A bottle conveyor table stands on four legs that must be fixed to a concrete floor. This part is the base under one leg.
- An upright bar, 60 mm wide and 12 mm thick, is welded on top, midway along the base. The bar's middle is 11 mm to the outer side of the base's centreline.
- The leg slides over that bar. It is 90 mm wide there and ends 22 mm above the floor.
- Two M10 wedge anchors hold the base. Their nuts must take a socket beside the leg.
- Loads: 2.5 kN down, and 80 N m rocking along the base when somebody bumps the table.
- The floor is hosed daily, and people walk past.
- 60 a year.

Rocking decides the size. The anchors stand 95 mm to each side of the middle, 50 mm clear of the leg, which leaves room for washer and socket. With the base 235 mm long, it tips about its end, so one anchor pulls with 80,000 / 212 = 377 N. That bends the plate over the 65 mm to the upright: 24,500 / 533 = 46 MPa at 50 mm wide and 8 mm thick. The end that it tips about bends more, over 87.5 mm: 377 N there gives 33,000 / 533 = 62 MPa. With the 2.5 kN down as well, the floor presses with up to 0.39 MPa at that end, which gives 65,700 / 533 = 123 MPa. S235 yields at 235 MPa, so 8 mm is enough.

The width of 50 mm leaves 8 mm beside the upright for the weld on the narrow side. Under 2.5 kN the concrete sees only 0.2 MPa.

The plate is laser-cut from S235, with two 11 mm holes. It is tumbled, which takes the burr off every edge near people's feet and helps the paint hold on a wet floor. It is painted after welding. The corners have a 4 mm radius.

The model, in build123d:

```python
"""Shoe."""

from functools import cache
from build123d import *

THREAD = {4: (0.7, 4.5, 7, 2.8, 3.2), 5: (0.8, 5.5, 8, 3.5, 4.7), 6: (1, 6.6, 10, 4, 5.2), 8: (1.25, 9, 13, 5.3, 6.8),
          10: (1.5, 11, 16, 6.4, 8.4), 12: (1.75, 13.5, 18, 7.5, 10.8), 14: (2, 15.5, 21, 8.8, 12.8),
          16: (2, 17.5, 24, 10, 14.8), 20: (2.5, 22, 30, 12.5, 18)}
PITCH, CLEAR, FLATS, HEAD_H, NUT_H = ({d: row[k] for d, row in THREAD.items()} for k in range(5))
SHOE_L = 235
SHOE_W = 50
SHOE_T = 8
SHOE_ANCHOR = 95
X = Vector(1, 0, 0)
Y = Vector(0, 1, 0)
Z = Vector(0, 0, 1)
LOW = (Align.CENTER, Align.CENTER, Align.MIN)
CUT, BOTH = Mode.SUBTRACT, (-1, 1)


def seat(at, way=Z, across=None):
    """A place whose z points along way and whose x points along across."""
    return Location(Plane(origin=at, x_dir=across or (Y if abs(way.X) > 0.9 else X), z_dir=way))


def length(ends):
    return ends[1] - ends[0]


def middle(ends):
    return (ends[0] + ends[1]) / 2


def pad(xs, ys, zs, r=0, along="z", mode=Mode.ADD):
    """Extrudes a rectangle between these limits; the edges that run along the named axis have radius r."""
    way, across, w, h, deep = {"x": (X, Y, ys, zs, xs), "y": (Y, Z, zs, xs, ys), "z": (Z, X, xs, ys, zs)}[along]
    with BuildSketch(Plane(origin=[middle(v) for v in (xs, ys, zs)], x_dir=across, z_dir=way)) as outline:
        RectangleRounded(abs(length(w)), abs(length(h)), r) if r else Rectangle(abs(length(w)), abs(length(h)))
    extrude(outline.sketch, amount=abs(length(deep)) / 2, both=True, mode=mode)


def slab(w, h, deep, r=0):
    """A plate or a length of flat bar, centred on the z axis, from z = 0."""
    pad((-w / 2, w / 2), (-h / 2, h / 2), (0, deep), r)


def boss(d, spots, way, deep, mode=Mode.ADD):
    with Locations(*[seat(spot, way) for spot in spots]):
        Cylinder(d / 2, deep, align=LOW, mode=mode)


def drill(d, spots, way, deep):
    boss(d, spots, way, deep, CUT)


@cache
def make_shoe():
    with BuildPart() as shoe:
        slab(SHOE_L, SHOE_W, SHOE_T, 4)
        drill(CLEAR[10], [(s * SHOE_ANCHOR, 0, 0) for s in BOTH], Z, SHOE_T)
    return shoe.part


result = make_shoe()
```
